- Column between the foot of a magnetic needle stand and the fine pin on which the needle turns. All heights are from the column's lower face.
- Below: a flat washer, 10 mm outside and 3.2 mm inside. An M3 screw comes up through it and reaches 6 mm into the column.
- Above: a hardened pin, 0.8 mm in diameter and 22 mm long, upright on the axis. Its lower end stands at 41.2 mm and its point at 63.2 mm. At least 4 mm of it must be held.
- The needle swings and dips overhead, so the column ends below 55 mm.
- Load: 0.024 N down on the point, and up to 0.06 N sideways there before the stand tips.
- It must not give the needle a heading, and weighs 8 g at most.
- Indoor use, handled by teachers; 10,000 a year.

Little force acts here. The pin's height, the screw and the 8 g limit set the shape.

I use free-cutting brass C360: non-magnetic, quick to drill and tap, and nickel plated against handling. The plating must be high-phosphorus electroless nickel, not hardened by heat, as ordinary nickel plate is magnetic and could pull the needle. Bright 5 mm bar keeps its stock diameter, so only the ends are turned. It leaves 1 mm of wall round the M3 thread and weighs about 7 g; 6 mm bar would exceed 8 g.

The post is 46.5 mm long. Its pin hole is 0.85 mm wide, which leaves 0.025 mm a side for adhesive, and 5.3 mm deep, so its floor sets the pin's height. That is about six diameters, within reach of a small drill. A 1.8 mm countersink takes spare adhesive. The top tapers to 2.2 mm over 1.7 mm.

At the foot the thread runs 7.5 mm deep and its 2.5 mm drill 9 mm, so the screw can't bottom at 6 mm. A 0.2 mm chamfer breaks the lower edge.

The model, in CadQuery:

```python
"""Post."""

from math import radians, sin, tan
import cadquery as cq

HEIGHT = 75
BASE_H = 10
WASHER_T = 0.5
SCREW_D = 3
POST_D = 5
POST_L = 46.5
POST_TOP_D = 2.2
POST_CONE_H = 1.7
POST_CHAMFER = 0.2
POST_MOUTH_D = 1.8  # countersink that takes the adhesive
PIN_HOLE = 0.85
TAP_HOLE = 2.5  # M3 x 0.5
TAP_HOLE_DEPTH = 9
TAP_MOUTH_D = 3.2
THREAD_DEPTH = 7.5
DRILL_ANGLE = 118
PIN_L = 22
POINT_R = 0.15
CAP_H = 5
LEDGE_T = 0.6
JEWEL_T = 1.5
VEE_MOUTH_D = 1.9
VEE_ANGLE = 85
VEE_R = 3 * POINT_R
VEE_DEPTH = VEE_MOUTH_D / 2 / tan(radians(VEE_ANGLE / 2)) + VEE_R - VEE_R / sin(radians(VEE_ANGLE / 2))
LEDGE_Z = CAP_H - LEDGE_T
SEAT_Z = LEDGE_Z - JEWEL_T
POST_Z = BASE_H + WASHER_T
BLADE_Z = HEIGHT - CAP_H  # the blade's upper face
JEWEL_Z = BLADE_Z + SEAT_Z
PIVOT_Z = JEWEL_Z + VEE_DEPTH
PIN_Z = PIVOT_Z - PIN_L
PIN_DEPTH = POST_Z + POST_L - PIN_Z


def drill_point(d):
    return d / 2 / tan(radians(DRILL_ANGLE / 2))


pin_point = cq.Solid.makeCone(
    PIN_HOLE / 2, 0, drill_point(PIN_HOLE), cq.Vector(0, 0, POST_L - PIN_DEPTH), cq.Vector(0, 0, -1)
)
tap_point = cq.Solid.makeCone(
    TAP_HOLE / 2, 0, drill_point(TAP_HOLE), cq.Vector(0, 0, TAP_HOLE_DEPTH), cq.Vector(0, 0, 1)
)

post = (
    cq.Workplane("XZ")
    .polyline([
        (0, 0),
        (POST_D / 2 - POST_CHAMFER, 0),
        (POST_D / 2, POST_CHAMFER),
        (POST_D / 2, POST_L - POST_CONE_H),
        (POST_TOP_D / 2, POST_L),
        (0, POST_L),
    ])
    .close()
    .revolve(360, (0, 0, 0), (0, 1, 0))
    .faces(">Z").workplane(origin=(0, 0, 0))
    .cskHole(PIN_HOLE, POST_MOUTH_D, 90, depth=PIN_DEPTH)
    .cut(cq.Workplane(obj=pin_point))
    .faces("<Z").workplane(origin=(0, 0, 0))
    .cskHole(SCREW_D, TAP_MOUTH_D, 90, depth=THREAD_DEPTH)
    .faces("<Z").workplane(origin=(0, 0, 0))
    .hole(TAP_HOLE, TAP_HOLE_DEPTH)
    .cut(cq.Workplane(obj=tap_point))
)

result = post
```
